In a tape picker, one small motor opens and shuts two gripping fingers. This toothed cam is the last wheel of its gear train and pushes both fingers through links. Heights are from the carriage floor's top; angles from the line of the links.

- Turns on a fixed steel axle, 2 mm. A plate lies at 13.6 mm.
- Driven by a nylon pinion: 12 teeth, module 0.5, 20°, shifted +0.4, 15 mm away, teeth from 0.4 to 7.8 mm. Above them, up to 11.3 mm, it carries a wheel 25.6 mm across.
- Two links, 48.5 mm long, run to lever pins 53.5 mm to each side, in line with the axle at dead centre. The levers' tops are at 3.4 mm. The link pins have knurled 2 mm tips, 2.8 mm long.
- The floor, 1.8 mm thick, has an arc slot 3.3 mm wide at radius 8 mm, from −115.5° to −58.5° between the centres of its round ends. It must end the turn 51° before and 6° past dead centre.
- Jam torque: 0.09 N m.
- 5,000 a year, greased, indoors.

The centre distance fixes the wheel: 2 × 15 / 0.5 = 60 teeth in the mesh, less 12, gives 48, shifted by −0.4. It is moulded in acetal, which runs well on steel and against nylon.

The teeth are 3 mm wide and carry 90 / 12 = 7.5 N in a jam. The crank radius is what the links leave, 53.5 − 48.5 = 5 mm. Each link pin is pressed into a 1.96 mm seat in a full-height pad, while the web between is dished to 1.8 mm for even cooling.

A stop pin hangs into the floor's slot at −64.5°, so 6° past dead centre it is centred on the slot's round end. It is 3 mm across the arc, to run freely, but 3.3 mm long along it, as much as the slot is wide, so it touches there and the turn ends 51° before and 6° past dead centre. A round 3 mm pin would leave 0.15 mm at each end, which is 1.1° at radius 8 mm: the turn would end at 52.1° and 7.1°. The jam puts 11 N on the pin, about 4 MPa at its root.

The hub runs from 0.1 to 13.0 mm. A straight land of 6 mm in its bore keeps the cam square on the thin axle, and 0.6 mm stays free under the plate for the gate mark on its end.

CAD program (CadQuery, mm):

```python
"""Grip cam. Z = 0 lies 46.2 mm below the carriage floor's top, from which the brief counts its heights."""

import math
import cadquery as cq

DRAFT = 0.6
LEAD_IN = 0.3
PLAY = 0.15  # on the diameter of moulded running fits
BOSS_D = 5
TIGHT = 0.04
PIN_D = 2  # axles and pins
PIN_SEAT_D = PIN_D - TIGHT
BODY_Z = (44.4, 46.2)
PLATE_Z = 59.8
MODULE = 0.5
PRESSURE_ANGLE = 20
SHIFT = 0.4
BACKLASH = 0.05
WHEEL_ROOT = 0.6  # root radius in modules
CAM_TEETH = 48
GATE_ROOM = 0.6  # the gears ride on their lower hubs; the gate's vestige on the upper one, 0.5 at most, clears the plate
HUB_D, HUB_Z = 4.2, (BODY_Z[1] + 0.1, PLATE_Z - GATE_ROOM)
CAM_Z = (46.6, 49.6)
CRANK_R = 5
GRIP_TURN = 51
CAM_STOP_R = 8
CAM_STOP_D = 3
CAM_STOP_L = 3.3  # along the arc: the width of the floor's slot, so that the pin meets its round ends at the right angles


def polar(r, angle):
    return r * math.cos(math.radians(angle)), r * math.sin(math.radians(angle))


def turned(profile):
    """Revolves a profile of (radius, level) about Z."""
    points = [(0, profile[0][1]), *profile, (0, profile[-1][1])]
    return cq.Workplane("XZ").polyline(points).close().revolve(360, (0, 0, 0), (0, 1, 0))


def boss(d, start, end, draft=DRAFT):
    """A round boss; draft narrows it toward the end."""
    tip = d / 2 - abs(end - start) * math.tan(math.radians(draft))
    return turned([(d / 2, start), (tip, end)])


def long_boss(place, length, d, start, end, turn, lead=LEAD_IN):
    """A boss drawn out to length along turn, with a lead-in at its lower end."""
    tip = d - 2 * (start - end) * math.tan(math.radians(DRAFT))
    return (
        cq.Workplane("XY", origin=(*place, start))
        .slot2D(length, d, turn)
        .workplane(offset=end + lead - start)
        .slot2D(length - d + tip, tip, turn)
        .workplane(offset=-lead)
        .slot2D(length - d + tip - 2 * lead, tip - 2 * lead, turn)
        .loft(ruled=True)
    )


def axle_bore(bottom, land, top):
    """A gear's bore: a straight land, from which it opens toward both ends."""
    r, slope = (PIN_D + PLAY) / 2, math.tan(math.radians(DRAFT))
    low, high = r + (land[0] - bottom) * slope, r + (top - land[1]) * slope
    return turned([(low + LEAD_IN, bottom), (low, bottom + LEAD_IN), (r, land[0]), (r, land[1]), (high, top)])


def gear(teeth, shift, start, end):
    """A spur gear with one tooth on +x."""
    angle = math.radians(PRESSURE_ANGLE)
    pitch = MODULE * teeth / 2
    base, root, tip = pitch * math.cos(angle), pitch + MODULE * (shift - 1.25), pitch + MODULE * (shift + 1)
    half_tooth = (MODULE * (math.pi / 2 + 2 * shift * math.tan(angle)) - BACKLASH) / (2 * pitch)
    blend = MODULE * WHEEL_ROOT
    heel = math.sqrt((root + blend) ** 2 - blend**2)  # where the root radius meets the flank
    middle = 0.55 * heel + 0.45 * tip

    def half(r):
        roll = math.acos(min(base / r, 1))
        return half_tooth + math.tan(angle) - angle - math.tan(roll) + roll

    def point(r, tooth, side):
        aside = half(r) if r > root else half(heel) + math.asin(blend / (root + blend))
        return polar(r, 360 * tooth / teeth + side * math.degrees(aside))

    section = cq.Workplane("XY", origin=(0, 0, start)).moveTo(*point(root, 0, -1))
    for k in range(teeth):
        if k:
            section = section.lineTo(*point(root, k, -1))
        section = (
            section.radiusArc(point(heel, k, -1), blend)
            .threePointArc(point(middle, k, -1), point(tip, k, -1))
            .lineTo(*point(tip, k, 1))
            .threePointArc(point(middle, k, 1), point(heel, k, 1))
            .radiusArc(point(root, k, 1), blend)
        )
    return section.close().extrude(end - start)


cam = gear(CAM_TEETH, -SHIFT, *CAM_Z)
cam = cam.cut(boss(MODULE * CAM_TEETH - 4.6, CAM_Z[1], CAM_Z[0] + 1.8, draft=5))

crank_boss = boss(BOSS_D + 1.4, *CAM_Z)
for x in (-CRANK_R, CRANK_R):
    cam = cam.union(crank_boss.translate((x, 0, 0)))

cam = cam.union(boss(HUB_D, CAM_Z[0], HUB_Z[1]))
cam = cam.union(boss(HUB_D, CAM_Z[0], HUB_Z[0]))
cam = cam.union(
    long_boss(
        polar(CAM_STOP_R, GRIP_TURN / 2 - 90), CAM_STOP_L, CAM_STOP_D, CAM_Z[0], BODY_Z[0] + 0.1, GRIP_TURN / 2
    )
)
cam = cam.cut(axle_bore(HUB_Z[0], (CAM_Z[0] + 1, CAM_Z[0] + 7), HUB_Z[1]))

# straight pin seats with a lead-in at the top
seat_r, seat_lead = PIN_SEAT_D / 2, 0.1
pin_seat = turned([(seat_r + seat_lead, CAM_Z[1]), (seat_r, CAM_Z[1] - seat_lead), (seat_r, CAM_Z[0])])
for x in (-CRANK_R, CRANK_R):
    cam = cam.cut(pin_seat.translate((x, 0, 0)))

result = cam
```
